This floor carries about 8 kg of electrical units in a rack generator; 300 a year. Datum: floor's top face, mid-width, outer face of the rear panel; positions are x/y in mm.

- M4 from below: power supply −186.5 and −96.5/128 and 358; heat sink 61 and 193/90 and 270.
- M3 from below: small supply −10/372.5 and 427.5.
- M4 from above: filter −48/84, −2/186; contactor −42.5/240, −7.5/300; fuses 19/145 and 195; breaker −159 and −105/75 and 91.
- Circuit board, 8.5 above the floor: M3 at 90 and 170/355 and 405.
- Side walls at x ±213: M4 at y 50, 220, 390, 9.5 up.
- Rear panel's lip, 6 below: M3 at −130, 0, 130/10.
- Studs with nuts on the rear panel reach y 8 at floor level, x −83 and −17.
- Bottom cover 7.5 below. Front panel at y 450.
- Tie cables down at −66 and 40/120, 200, 280; 18/120; −48/385.

The floor has many fixing points and no shape that needs a mould, so I punch it on a turret from 1.5 mm DC01 steel, fold it and zinc plate it.

Lips along both sides and the front stiffen the sheet. The side lips rise 17.5 mm above the floor, enough to hold M4 clinch nuts 9.5 mm up with metal all round. Units that are screwed from above also get clinch nuts, so nobody has to hold a nut underneath. Those with their own threads get plain 4.5 or 3.4 mm holes.

With 6 mm between the sheet and the bottom cover, a screw head and lock washer of 3.6 mm clear it by 2.4 mm, and the longest screw end by 1.5 mm.

A notch in the rear edge, 82 mm wide and 8.5 mm deep, clears the rear panel's studs and nuts. The eight cable points are bridges pressed up out of the sheet, 20 mm long and 3.5 mm high. A tie threads under each, and no loose mounts are needed.

The model, in build123d:

```python
"""Tray."""

from build123d import *

PANEL_H = 149
MID = PANEL_H / 2
SIDE = 215
LOW = 3
DEPTH = 450
SHEET = 1.5
FRAME_T = 2
INSIDE = SIDE - FRAME_T
FRONT_LIP = 22
CLEAR = {2.5: 2.9, 3: 3.4, 4: 4.5, 5: 5.5}
SHANK = {3: 4.2, 4: 5.4}  # holes for clinch nuts and standoffs
COVER_XS = (-130, 0, 130)
LIP_SCREW_Y = 10
LIP_SCREWS = [(x, LIP_SCREW_Y) for x in COVER_XS]
BREAKER_AT = (-132, MID)
FOOT_L = 6  # standoffs carry the tray's rear edge on the rear panel's lip
TRAY_Z, TRAY_Y, TRAY_LIP, TRAY_FRONT_LIP = LOW + SHEET + FOOT_L, (3.5, 437), 19, 12
TRAY_NOTCH = ((-91, -9), (0, 12))  # for the studs and nuts on the rear panel
TRAY_SCREWS = [(y, 20) for y in (50, 220, 390)]
SUPPLY_AT = (-141.5, 243)
SUPPLY_SCREWS = [(x, y) for x in (-45, 45) for y in (-115, 115)]
AUX_AT = (-10, 400)
AUX_SCREWS = [(0, -27.5), (0, 27.5)]
FILTER_AT = (-25, 135)
FILTER_SCREWS = [(-23, -51), (23, 51)]
CONTACTOR_AT, CONTACTOR_SCREWS = (-25, 270), [(-17.5, -30), (17.5, 30)]
FUSE_AT = (19, 170)
FUSE_SCREWS = [(0, -25), (0, 25)]
BRACKET_Y = 60
BRACKET_T = 3
BRACKET_SCREWS = [(x, y) for x in (-27, 27) for y in (15, 31)]
DRIVER_AT = (130, 380)
DRIVER_SCREWS = [(x, y) for x in (-40, 40) for y in (-25, 25)]
MAINS_LANE, FEED_LANE, FAN_LANE, SIGNAL_LANE = -66, -48, 18, 40
BRIDGES = [(x, y) for x in (MAINS_LANE, SIGNAL_LANE) for y in (120, 200, 280)] + [(FAN_LANE, 120), (FEED_LANE, 385)]
BRIDGE_L, BRIDGE_W, BRIDGE_H = 20, 5, 3.5
SINK_W = 140
SINK_LEG = 8
SINK_AT = (127, 60)
SINK_SCREWS = [(s * (SINK_W - SINK_LEG) / 2, y) for s in (-1, 1) for y in (30, 210)]
X, Y, Z = Vector(1, 0, 0), Vector(0, 1, 0), Vector(0, 0, 1)
ORIGIN = [(0, 0)]
STANDING = (Align.CENTER, Align.CENTER, Align.MIN)


def around(centre, points):
    return [(centre[0] + u, centre[1] + v) for u, v in points]


UNDER_SCREWS = around(SUPPLY_AT, SUPPLY_SCREWS) + around(SINK_AT, SINK_SCREWS)
UNIT_FEET = [(around(FILTER_AT, FILTER_SCREWS), SHEET), (around(CONTACTOR_AT, CONTACTOR_SCREWS) + around(FUSE_AT, FUSE_SCREWS), 3),
             (around((BREAKER_AT[0], BRACKET_Y), BRACKET_SCREWS), BRACKET_T)]
UNIT_SCREWS = [p for points, _ in UNIT_FEET for p in points]


def block(x, y, z, mode=Mode.ADD):
    """A box between the limits on each axis."""
    with Locations((min(x), min(y), min(z))):
        Box(*(abs(b - a) for a, b in (x, y, z)), align=Align.MIN, mode=mode)


def bosses(d, span, points=ORIGIN, plane=Plane.XY, mode=Mode.ADD):
    """Cylinders between two heights over a plane."""
    with Locations(plane.offset(min(span))), Locations(*points):
        Cylinder(d / 2, max(span) - min(span), align=STANDING, mode=mode)


def holes(d, span, points=ORIGIN, plane=Plane.XY):
    bosses(d, span, points, plane, Mode.SUBTRACT)


def flange(corner, out, up, length, height, t):
    """A square bend and its leg. corner: the middle of the outer edge, as if sharp; out: the way the flat ran."""
    with BuildSketch(Plane(corner, x_dir=out, z_dir=out.cross(up))) as section:
        with Locations((-2 * t, 2 * t)):
            Circle(2 * t)
            Circle(t, mode=Mode.SUBTRACT)
        Rectangle(2 * t, 2 * t, align=(Align.MAX, Align.MIN), mode=Mode.INTERSECT)
        with Locations((0, 2 * t)):
            Rectangle(t, height - 2 * t, align=(Align.MAX, Align.MIN))
    extrude(section.sketch, length / 2, both=True)


flat, half = INSIDE - 2 * SHEET, BRIDGE_L / 2
with BuildPart() as tray:
    block((-flat, flat), TRAY_Y, (-SHEET, 0))
    for s in (-1, 1):
        flange((s * INSIDE, DEPTH / 2, -SHEET), X * s, Z, DEPTH - 50, TRAY_LIP, SHEET)
    flange((0, TRAY_Y[1] + 2 * SHEET, -SHEET), Y, Z, 2 * (SIDE - FRONT_LIP - 3), TRAY_FRONT_LIP, SHEET)
    block(*TRAY_NOTCH, (-SHEET, 0), Mode.SUBTRACT)
    holes(SHANK[4], (-SIDE, SIDE), around((0, -TRAY_Z), TRAY_SCREWS), Plane.YZ)
    holes(SHANK[4], (-SHEET, 0), UNIT_SCREWS)
    holes(CLEAR[4], (-SHEET, 0), UNDER_SCREWS)
    holes(CLEAR[3], (-SHEET, 0), around(AUX_AT, AUX_SCREWS))
    holes(SHANK[3], (-SHEET, 0), around(DRIVER_AT, DRIVER_SCREWS) + LIP_SCREWS)
    for z, mode in ((0, Mode.ADD), (-SHEET, Mode.SUBTRACT)):  # bridges for cable ties
        with BuildSketch(*[Plane((x, y, z), x_dir=Y, z_dir=X) for x, y in BRIDGES]):
            Polygon((-half, 0), (half, 0), (half - BRIDGE_H, BRIDGE_H), (BRIDGE_H - half, BRIDGE_H), align=None)
        extrude(amount=BRIDGE_W / 2, both=True, mode=mode)

result = tray.part
```
